- Holds the front pivot of a robot's ankle roll joint on the front flank of the ankle pitch servo.
- Datum: the point where both ankle axes cross. x is sideways, y to the rear, z up.
- Servo: faces at x = ±18, front flank at y = -20.1, with a groove 27 mm wide down to y = -15.1. M2.5 threads in both faces at y = -17.3, z = 0 and 22.
- In the groove: a 3.1 mm lead runs up to a plug that starts at z = 28.5.
- Pivot: a 12 mm steel foot, its rear face at y = -21.5 on the roll axis, with a 6 mm spigot 0.6 mm long. An M3 screw reaches 4.2 mm behind that face.
- Moving past: leg walls at x = ±23, each with a 28 mm horn round the pitch axis that reaches in to x = ±18.3; the foot's fork at y = -24.5.
- Load: about 105 N vertically at y = -25.7, with shocks at each step.
- Needed: eight a year.

There are only 1.4 mm between the servo's flank and the pivot's foot, yet the M3 screw reaches 4.2 mm behind the foot's face: 0.7 mm through the spigot's recess and 3.5 mm in thread. The groove in the flank provides the depth. A rib 6.6 mm wide reaches into it, so the metal on the roll axis is 5.9 mm thick, while the web elsewhere is 1.3 mm.

The rib stays narrow on purpose: on each side of it about 10 x 5 mm of groove remains, enough for the 3.1 mm lead to pass behind the web.

Two 2 mm flanges grip the servo's faces with 0.05 mm of play each, held by two screws a side, 22 mm apart. With 1.4 mm heads they end at x = ±21.5, inside the leg's walls. To the rear they stop at y = -14.5, 0.5 mm short of the horns, whose rims reach y = -14. The bracket ends at z = 26, below the plug.

A recess 6.05 mm wide and 0.7 mm deep centres the foot's spigot. The section is constant in height, so it mills from a 6061-T6 block with plain cuts, then cross holes.

The part in CadQuery (millimetres):

```python
"""Ankle bracket."""

import cadquery as cq

LARGE_THICK, LARGE_CORE = 36, 15.1  # Dynamixel RX-64
EAR_X, EAR_ROWS = 17.3, (0, 22)
CLEAR = {2: 2.4, 2.5: 2.9, 3: 3.4}
WALL = 2
PLAY = 0.1
PIVOT_BORE = 6
PIVOT_GAP = 3
AXLE_SUNK = 0.7
AXLE_SEAT = PIVOT_BORE + PLAY / 2
BLOCK_FRONT = -24.5
CROSS_FRONT = 14.5
CROSS_IN = 20.2
ANKLE_BRACKET_Z = (-6, 26)


def flip(points):
    """The mirror image of points about x = 0, in the opposite order."""
    return [(-p[0], *p[1:]) for p in reversed(points)]


span = ANKLE_BRACKET_Z
pivot_z = 0

face, front, rib = LARGE_THICK / 2 + PLAY / 2, BLOCK_FRONT + PIVOT_GAP, 3.3
half = [(face + WALL, front), (face + WALL, -CROSS_FRONT), (face, -CROSS_FRONT), (face, -CROSS_IN), (rib, -CROSS_IN), (rib, -LARGE_CORE - 0.5)]
bracket = (
    cq.Workplane("XY", origin=(0, 0, span[0]))
    .polyline(half + flip(half))
    .close()
    .extrude(span[1] - span[0])
)
for s in (-1, 1):
    bracket = bracket.cut(
        cq.Workplane("YZ", origin=(s * face, 0, 0))
        .pushPoints([(-EAR_X, z) for z in EAR_ROWS])
        .circle(CLEAR[2.5] / 2)
        .extrude(s * WALL)
    )
pivot = cq.Workplane("XZ", origin=(0, front, pivot_z))
bracket = bracket.cut(pivot.circle(AXLE_SEAT / 2).extrude(-AXLE_SUNK))
bracket = bracket.cut(pivot.circle(3 / 2).extrude(-10))

result = bracket
```
